A drone's left and right legs are tied together by a cross brace. This part joins one leg to one end of the brace.

- Datum: the leg's axis; x toward the other leg.
- Leg: painted aluminium tube, 25 mm outside, with no holes. The part is slid on before the leg is fitted.
- Brace end: a flat tongue 18 mm wide and up to 5.1 mm thick, with a 4.3 mm hole at x = 40. It starts at x = 33; from x = 56 on the brace is thicker.
- The brace meets front and rear legs 10 to 12° off square, and one design must suit both.
- In a hard landing the brace pulls with about 210 N.
- Vibration, washing, fertiliser.
- 2,400 a year are needed.

The leg may not be drilled, so the part grips it by friction. The brace's angle varies, so the tongue turns on a screw. One slot does both jobs: it opens the collar on the brace's side, and the tongue lies in it.

The collar is 50 mm long with a 3 mm wall. Two M4 screws at x = 22, 14 mm to each side of the middle, draw it shut. A third at x = 40 is the brace's pivot. The slot is about 5.3 mm wide there, enough for the tongue, and the same screw takes up the play.

PA6-GF30, injection-moulded, is ample for 210 N and doesn't scratch through the leg's paint as metal would. The lug is 17 mm thick in all, so I sink pockets 2.8 mm into both faces. A star of 1.6 mm ribs remains round the pivot, and a boss round each screw.

The bore is drilled to 25 mm after moulding, because the draft of its core would leave the clamp bearing on a narrow ring.

The part in CadQuery (millimetres):

```python
"""Tee clamp."""

import math
import cadquery as cq

SEAT_DRAFT = 0.6
SKID_D = 25
TEE_L = 50
TEE_PIVOT = 40
TEE_SCREWS = [(22, -14), (22, 14)]
TEE_GAP = 2.5
TEE_TOP = 8.5
POCKET_DEPTH = 2.8


def slope(degrees):
    return math.tan(math.radians(degrees))


def outline(points):
    """A flat polygon; a third number in a point rounds that corner."""
    corners = [cq.Vector(*p[:2]) for p in points]
    shape = cq.Workplane("XY").moveTo(*points[0][:2])
    for i in range(1, len(points)):
        corner = corners[i]
        if len(points[i]) == 2:
            shape = shape.lineTo(corner.x, corner.y)
            continue
        before = (corner - corners[i - 1]).normalized()
        after = (corners[(i + 1) % len(points)] - corner).normalized()
        setback = points[i][2] * math.tan(before.getAngle(after) / 2)
        start, end = corner - before * setback, corner + after * setback
        shape = shape.lineTo(start.x, start.y).tangentArcPoint((end.x, end.y), relative=False)
    return shape.close()


TEE_HOLES = [*TEE_SCREWS, (TEE_PIVOT, 0)]
LUG = [
    (8, -TEE_L / 2 + 1),
    (26, -21, 6),
    (TEE_PIVOT + 12, -9, 8),
    (TEE_PIVOT + 12, 9, 8),
    (26, 21, 6),
    (8, TEE_L / 2 - 1),
]


def tee_slot():
    rise = 50 * slope(SEAT_DRAFT)
    return (
        cq.Workplane("XZ")
        .polyline([
            (0, -TEE_GAP + rise / 2),
            (75, -TEE_GAP - rise),
            (75, TEE_GAP + rise),
            (0, TEE_GAP - rise / 2),
        ])
        .close()
        .extrude(45, both=True)
    )


def tee_pockets():
    """The pockets in the top of the lug, between its ribs and bosses."""
    pockets = (
        outline(LUG)
        .offset2D(-2)
        .extrude(POCKET_DEPTH)
        .translate((0, 0, TEE_TOP - POCKET_DEPTH))
    )
    pockets = pockets.cut(cq.Workplane("XY").box(34, 60, 40))
    pockets = pockets.cut(cq.Workplane("XY").pushPoints(TEE_HOLES).circle(5).extrude(20))
    for angle in (0, 45, 90, 135):
        rib = cq.Workplane("XY").box(60, 1.6, 40).rotate((0, 0, 0), (0, 0, 1), angle)
        pockets = pockets.cut(rib.translate((TEE_PIVOT, 0, 0)))
    return pockets.solids().filter(lambda s: s.Volume() > 8 * POCKET_DEPTH)


lug = outline(LUG).extrude(TEE_TOP, taper=1).cut(tee_pockets())
screw_holes = cq.Workplane("XY").pushPoints(TEE_HOLES).circle(4.3 / 2).extrude(10, both=True)
bore = cq.Workplane("XZ").circle(SKID_D / 2).extrude(TEE_L, both=True)

tee = (
    cq.Workplane("XZ")
    .circle((SKID_D + 6) / 2)
    .extrude(TEE_L / 2, both=True)
    .union(lug)
    .union(lug.mirror("XY"))
    .cut(tee_slot())
    .cut(screw_holes)
    .cut(bore)
)

result = tee
```
